A key on a control panel has a small indicator window, and its LED lies on the board 34 mm behind the key's face. I need the piece that carries the light, and it must move with the key. Measure from the window's centre; z is 0 at the housing's face, positive to the front.

The cap has a window of 6.6 × 2.3 mm between z 6.2 and its face. The face is crowned: its top is at z 8, and at the lowest window edge on any key it is at z 7.75. The key's slider has a foot between z -21.5 and -20, with a hole of 1.94 × 2.14 mm on the same axis. Towards the key's middle the slider's wall is 4.45 mm away; across, there is 1.2 mm of room each way at the rear. The LED is 0.9 mm tall on a board at z -26, in a hood with a 3.8 mm bore.

Key travel is 1.7 mm. A fingertip push of 100 N puts about 15 N on the window. The piece must come out neither way. 3.9 million a year.

At 3.9 million a year this must drop into place with no glue and no second part. It is one clear PC moulding, 2.2 mm thick throughout, made lying flat in a polished tool.

The tip, 2 mm wide, presses into the foot's hole with 0.03 mm of crush a side. It ends at z -22.7, so with the key pressed it is still 0.7 mm over the LED.

Above the foot the pipe steps out by 0.5 mm on each side. That step takes a push on the window: 15 / (2 × 0.5 × 2.2) = 7 MPa. A 0.5 mm shoulder under the cap stops it from coming out in front.

From the step it widens gently from 3 to 6.5 mm to fill the window, and it ends at z 7.7. That is 0.3 mm below the top of the key's crown and still 0.05 mm below the face at the lowest window edge, out of a finger's way. The gate is on the shoulder, where 0.7 mm is free beside the slider.

CAD program (CadQuery, mm):

```python
"""Light pipe. Stands in its slider's foot, with a shoulder under the cap.

Drawn lying flat: Y here is the brief's z, Z is the thickness, and -X points to the key's middle.
"""

import cadquery as cq

FACE = 8
CAP_T = 1.8
WINDOW = (6.5, 2.2)
TIP_W = 2
SHOULDER = 0.5
GUIDE_END = -20
PIPE_END = -22.7
UNDER = FACE - CAP_T

head, tip = WINDOW[0] / 2, TIP_W / 2

result = (
    cq.Workplane("XY")
    .polyline([
        (tip, PIPE_END),
        (tip, GUIDE_END),
        (tip + 0.5, GUIDE_END),
        (head, UNDER - 1.5),
        (head, FACE - 0.3),
        (-head, FACE - 0.3),
        (-head, UNDER),
        (-head - SHOULDER, UNDER),
        (-head - SHOULDER, UNDER - 1.5),
        (-tip - 0.5, GUIDE_END),
        (-tip, GUIDE_END),
        (-tip, PIPE_END),
    ])
    .close()
    .extrude(WINDOW[1] / 2, both=True)
)
```
